Inside a coreless motor, a hollow magnet stands still while the winding turns round it. This part holds the magnet on the motor's front flange and lets the shaft pass through. Depths are from the rear face of the flange's hub, which is 9.6 mm in diameter.

- The flange's bore is 6.0 mm. A ball bearing lies 5 mm inside it and must not be touched.
- The magnet is 35 mm long with an 8.05 mm bore, weighs 24 g, is magnetised across, and starts at the hub's face.
- A rotor disc turns 36.1 mm behind that face.
- The shaft, 2.988 mm in diameter, turns at 4,000 rpm.
- The reaction torque is up to 46 mN m.
- The winding clears the magnet by only 0.35 mm, so the magnet must stand straight.

The magnet is hollow and magnetised across, so a steel core also helps its flux to cross the middle. That decides for mild steel over aluminium or plastic.

I cut it from 8 mm bright steel bar, held to h9 (7.964 to 8 mm), drill it 4 mm right through and turn the spigot. Drawn tube would save the drilling, but it is held only to 0.08 mm either way, and at 8.08 mm it would not enter the magnet. The shaft has 0.5 mm of air all round. The body is 35 mm long, the same as the magnet, and ends 1.1 mm short of the rotor disc. In the 8.05 mm bore it leaves 0.05 mm for glue. The torque is nothing to that joint: 46 / 4 = 11.5 N over about 880 mm².

The spigot is 6.05 mm, a 0.05 mm press in the flange, and 4.5 mm long, so it stops 0.5 mm short of the bearing. The 1 mm step behind it seats on the hub's face and squares the tube, which matters because the magnet hangs from this end alone. Both leading edges have 0.3 mm chamfers.

The model, in CadQuery:

```python
"""Magnet tube."""

import cadquery as cq

LEAD_IN = 0.3
TUBE_PRESS = 0.05
TUBE_D, TUBE_BORE, TUBE_SPIGOT_D, TUBE_SPIGOT_L = 8, 4, 6, 4.5
MAGNET_L = 35

tube = cq.Workplane("XY").circle(TUBE_D / 2).extrude(-MAGNET_L).faces("<Z").edges().chamfer(LEAD_IN)
spigot = (
    cq.Workplane("XY")
    .circle((TUBE_SPIGOT_D + TUBE_PRESS) / 2)
    .extrude(TUBE_SPIGOT_L)
    .faces(">Z")
    .edges()
    .chamfer(LEAD_IN)
)
bore = cq.Workplane("XY", origin=(0, 0, -MAGNET_L)).circle(TUBE_BORE / 2).extrude(MAGNET_L + TUBE_SPIGOT_L)

result = tube.union(spigot).cut(bore)
```
